This part joins a robot's tool flange to its welding torch and must insulate one from the other.

From the flange's face: the flange has a 40 mm bore, six M4 threads on a 51 mm circle starting at 0°, and a 4 mm dowel on the same circle at 90°. The torch's housing is a metal tube, 74 mm outside and 64.5 inside. Its rear edge lies at 6 mm, and three countersunk M4 screws come in radially at 16 mm, at 30°, 150° and 270°.

A cable end 24 mm in diameter passes through the middle. A collision puts about 16 N m on the joint before the torch gives way. It gets warm and sees welding fume. 1,500 a year.

Insulation, heat and screw threads together point to phenolic laminate; acetal would creep under the screws when warm. I turn it, then drill and tap it.

A 40 mm spigot, 3 mm long, centres it in the flange. Then comes a rim 74 mm across and 6 mm thick, which keeps the tube's edge off the flange. An 18 mm long shoulder of 64.45 mm carries the tube.

The flange screws sit in 9.5 mm counterbores with 8 mm of material under them. About 2 mm of wall remains between those holes and the tube. At 16 N m the worst of them sees 2 × 16 / (6 × 0.0255) = about 210 N. The three radial threads lie midway between the counterbores and run right through to the bore, which gives 14 mm of thread in a soft material. The 36 mm bore passes the cable end freely.

The part in build123d (millimetres):

```python
"""Torch adapter. The flange's face is at z = 210, and z points from it toward the torch."""

import math
from collections import namedtuple
from build123d import *

Skim = namedtuple("Skim", "name way level corners stock")
Pocket = namedtuple("Pocket", "name way level corners depth lead", defaults=[0])
Bore = namedtuple("Bore", "name way level points d depth lead", defaults=[0])
Spigot = namedtuple("Spigot", "name way level points d depth clear")
Drill = namedtuple("Drill", "name way level points d depth reamed", defaults=[False])
Tap = namedtuple("Tap", "name way level points d depth pitch", defaults=[None])
Sink = namedtuple("Sink", "name way level points d depth mouth")
Around = namedtuple("Around", "cut angles")  # a feature repeated round the z axis
Turned = namedtuple("Turned", "start outside inside grooves", defaults=[(), ()])


def polar(radius, angle, centre=(0, 0)):
    return centre[0] + radius * math.cos(math.radians(angle)), centre[1] + radius * math.sin(math.radians(angle))


def ring(pcd, count, first=0, centre=(0, 0)):
    return [polar(pcd / 2, first + 360 * k / count, centre) for k in range(count)]


def rect(u0, u1, v0, v1, radius=0):
    return [(u0, v0, radius), (u1, v0, radius), (u1, v1, radius), (u0, v1, radius)]


def sense(way):
    return 1 if way[0] == "+" else -1


FLANGE_FACE = 210
DRAFT = 1.2
LEAD_IN = 0.5
EDGE = 0.3
COARSE = {3: 0.5, 4: 0.7, 5: 0.8, 6: 1, 8: 1.25, 10: 1.5, 12: 1.75, 16: 2}
WRIST_BORE, TOOL_PCD = 40, 51
TOOL_SCREWS, TOOL_DOWEL = ring(TOOL_PCD, 6), polar(TOOL_PCD / 2, 90)
ADAPTER_RIM, ADAPTER_SEAT, ADAPTER_END, MOUNT_D, MOUNT_BORE = 216, 218, 234, 74, 64.5
MOUNT_FIT = MOUNT_BORE - 0.05
ADAPTER_SCREWS_AT, ADAPTER_SCREW_TURNS = 226, (30, 150, 270)
ADAPTER = Turned(FLANGE_FACE - 3, [(WRIST_BORE - 0.04, FLANGE_FACE), (MOUNT_D, ADAPTER_RIM), (MOUNT_FIT, ADAPTER_END)], [(36, ADAPTER_END)])
ADAPTER_CUTS = [Bore("screw heads", "+Z", ADAPTER_END, TOOL_SCREWS, 9.5, ADAPTER_END - ADAPTER_SEAT), Drill("screws", "+Z", ADAPTER_SEAT, TOOL_SCREWS, 4.5, 9),
                Drill("dowel", "+Z", ADAPTER_END, [TOOL_DOWEL], 4, ADAPTER_END - FLANGE_FACE + 2, True)]
ADAPTER_HOLES = [Around(Tap("mount screws", "+X", MOUNT_FIT / 2, [(0, ADAPTER_SCREWS_AT)], 4, 16), ADAPTER_SCREW_TURNS)]


def plane_at(axis, level):
    """The sketch plane across an axis: its u and v are the other two coordinates in their order."""
    return {"X": Plane.YZ.offset(level), "Y": Plane.XZ.offset(-level), "Z": Plane.XY.offset(level)}[axis]


def spot(way, level, point=(0, 0), turn=0):
    """A place whose z points along the way."""
    plane = plane_at(way[1], level)
    normal = Vector([sense(way) * (way[1] == axis) for axis in "XYZ"])
    return Plane(plane.from_local_coords(point[:2]), plane.x_dir, normal).location * Rot(0, 0, turn)


def bends_of(corners):
    """Each corner's point, radius, directions in and out, and the angle by which the outline turns left there."""
    points = [Vector(c[:2]) for c in corners]
    for k, (corner, point) in enumerate(zip(corners, points)):
        before, after = (point - points[k - 1]).normalized(), (points[(k + 1) % len(points)] - point).normalized()
        yield point, corner[2] if len(corner) > 2 else 0, before, after, math.atan2(before.cross(after).Z, before.dot(after))


def grown(corners, by):
    """The outline moved outward, or inward if by is negative."""
    bends = list(bends_of(corners))
    hand = math.copysign(1, sum(bend[4] for bend in bends))
    moved = []
    for point, radius, before, after, turn in bends:
        out = (before + after).cross(Vector(0, 0, hand)).normalized() * (by / math.cos(turn / 2))
        moved.append((point.X + out.X, point.Y + out.Y, radius and max(radius + by * hand * math.copysign(1, turn), 0.5)))
    return moved


def outline(corners):
    arcs = []
    for point, radius, before, after, turn in bends_of(corners):
        back = radius * math.tan(abs(turn) / 2)
        middle = point + (after - before).normalized() * (radius / math.cos(turn / 2) - radius) if radius else None
        arcs.append((point - before * back, middle, point + after * back))
    edges = []
    for (start, middle, end), following in zip(arcs, arcs[1:] + arcs[:1]):
        if middle is not None:
            edges.append(Edge.make_three_point_arc(start, middle, end))
        if (following[0] - end).length > 1e-5:
            edges.append(Edge.make_line(end, following[0]))
    return Wire(edges)


def pad(corners, axis, low, high, mode=Mode.ADD):
    extrude(plane_at(axis, low) * Face(outline(corners)), amount=high - low, dir=[axis == a for a in "XYZ"], mode=mode)


def drafted(corners, axis, low, high, parting=0, edge=0, draft=DRAFT):
    """A body from low to high that has the outline at the parting and narrows away from it; its far edges are rounded."""
    near = min(max(parting, low), high)
    section = plane_at(axis, near) * Face(outline(grown(corners, -math.tan(math.radians(draft)) * abs(near - parting))))
    way = Vector([axis == a for a in "XYZ"])
    with BuildPart() as body:
        for far in {low, high} - {near}:
            half = Solid.extrude(section, way * (far - near))
            add(half.draft(half.faces().sort_by(getattr(Axis, axis))[1:-1], Plane(way * near, z_dir=way * (far - near)), draft))
        if edge:
            ends = body.faces().sort_by(getattr(Axis, axis))
            fillet([e for face, far in ((ends[0], low < parting), (ends[-1], high > parting)) if far for e in face.edges()], edge)
    return body.part


def revolved(points, way="+Z", centre=(0, 0), mode=Mode.ADD):
    """Revolves (radius, along) points about an axis."""
    place = spot(way, 0, centre)
    revolve(place * (Plane.XZ * Face(outline(points))), Axis(place.position, Plane(place).z_dir), mode=mode)


def contour(start, steps, side, edge=EDGE):
    """The (radius, z) points of an outside (side 1) or a bore (side -1), with its sharp edges chamfered."""
    points, z = [], start
    for k, (*ds, to) in enumerate(steps):
        first, last = ds[0] / 2, ds[-1] / 2
        before = (first - steps[k - 1][-2] / 2) * side if k else math.inf
        after = (last - steps[k + 1][0] / 2) * side if k + 1 < len(steps) else math.inf
        sharp = edge and first == last and first > 2 * edge + 0.5
        points += [(first - side * edge, z), (first, z + edge)] if sharp and before > edge + 0.05 else [(first, z)]
        points += [(last, to - edge), (last - side * edge, to)] if sharp and after > edge + 0.05 else [(last, to)]
        z = to
    return [p for k, p in enumerate(points) if not k or p != points[k - 1]]


def turn(shape, way="+Z", centre=(0, 0), mode=Mode.ADD, edge=EDGE):
    outside = contour(shape.start, shape.outside, 1, edge)
    inside = contour(shape.start, shape.inside, -1, edge) or [(0, shape.start), (0, outside[-1][1])]
    revolved(outside + inside[::-1], way, centre, mode)
    for d, low, high in shape.grooves:
        revolved(rect(d / 2, d, low, high), way, centre, Mode.SUBTRACT)


def pitch_of(tap):
    return tap.pitch or COARSE[tap.d]


def tap_drill(tap):
    """Diameter and full depth of the hole under a thread."""
    return round(tap.d - pitch_of(tap), 2), tap.depth + 2 * pitch_of(tap)


def hole_section(cut):
    """Half of a round feature's section: radius, height over its level."""
    r, point = cut.d / 2, math.tan(math.radians(20))
    if isinstance(cut, Tap):
        core, deep = tap_drill(cut)
        return [(0, 0), (r, 0), (r, -cut.depth), (core / 2, -cut.depth), (core / 2, -deep), (0, -deep - core / 2 * point)]
    if isinstance(cut, Drill):
        return [(0, 0), (r, 0), (r, -cut.depth), (0, -cut.depth - r * point)]
    if isinstance(cut, Sink):
        return [(0, 0), (cut.mouth / 2, 0), (r, r - cut.mouth / 2), (r, -cut.depth), (0, -cut.depth)]
    if isinstance(cut, Spigot):
        return [(r - LEAD_IN, 0), (cut.clear / 2, 0), (cut.clear / 2, -cut.depth), (r, -cut.depth), (r, -LEAD_IN)]
    if isinstance(cut, Bore) and cut.lead:
        return [(0, 0), (r + cut.lead, 0), (r, -cut.lead), (r, -cut.depth), (0, -cut.depth)]
    return rect(0, r, -cut.depth, 0)


def machine(cuts):
    """Cuts faces, pockets, bores and holes from the piece that is being built."""
    for cut in cuts:
        cut, angles = cut if isinstance(cut, Around) else (cut, [0])
        if isinstance(cut, (Skim, Pocket)):
            far = cut.level + sense(cut.way) * (cut.stock if isinstance(cut, Skim) else -cut.depth)
            pad(cut.corners, cut.way[1], *sorted((cut.level, far)), Mode.SUBTRACT)
            if isinstance(cut, Pocket) and cut.lead:
                add(drafted(grown(cut.corners, cut.lead), cut.way[1], *sorted((cut.level, cut.level - sense(cut.way) * cut.lead)), cut.level, draft=45), mode=Mode.SUBTRACT)
        else:
            tool = Solid.revolve(Plane.XZ * Face(outline(hole_section(cut))), 360, Axis.Z)
            with Locations(*[Rot(0, 0, angle) * spot(cut.way, cut.level, p) for angle in angles for p in cut.points]):
                add(tool, mode=Mode.SUBTRACT)


with BuildPart() as adapter:
    turn(ADAPTER)
    machine(ADAPTER_CUTS + ADAPTER_HOLES)

result = adapter.part
```
